After each kick a spring pulls a robot's plunger back, and something soft must stop it quietly at its rest position.

The plunger's shank, 26 mm in diameter, passes through a flat aluminium wall. Ahead of the wall it has a head 36 mm across. A slot 12.8 mm wide runs right across the head and 18 mm on into the shank. In it stands the kick lever, 12 mm thick, which reaches beyond the head above and below; at rest its rear edge is flush with the head's rear face. At rest the head's rear face should stand 10 mm from the wall, on the same axis. The wall has a 33.3 mm hole there, filled flush by a plastic guide bush that must stay removable. The wall is flat well beyond the head.

The spring pulls with 62 N at full stroke and 9 N at rest, over 100 mm. After a kick that misses the ball, the plunger can come back faster. The plunger should not bounce. Indoor use, thousands of kicks, 6 pieces a year.

In a normal return the energy to absorb is the spring's: (62 + 9)/2 x 0.1 m = 3.6 J. A plain ring of well-damped butyl rubber takes this with little bounce, and for six a year it is simply cut from 10 mm sheet. The sheet's thickness sets the plunger's rest position.

The bore is 27.5 mm, so the shank passes with 0.75 mm all round. The outside is 42 mm, 3 mm beyond the head on every side. That also leaves a ring of wall from 33.3 to 42 mm for bonding, so no glue is needed on the guide bush.

If the rubber gives 5 mm, the mean force is 3.6/0.005 = 720 N. The slot leaves about 310 mm² of the head's rear face on the rubber, and the lever in it adds about 180 mm², so the mean pressure there is 720/490 = 1.5 N/mm². How far it really squeezes, above all after a missed kick, how long the bond lasts, and whether the edges of the slot and the lever cut the rubber, are to be tested.

The model, in CadQuery:

```python
"""Return buffer."""

import cadquery as cq

PLUNGER_D = 26
RETURN_BUFFER_D = 42
RETURN_BUFFER_T = 10

outer = RETURN_BUFFER_D
bore = PLUNGER_D + 1.5
length = RETURN_BUFFER_T

result = cq.Workplane("XY").circle(outer / 2).circle(bore / 2).extrude(length)
```
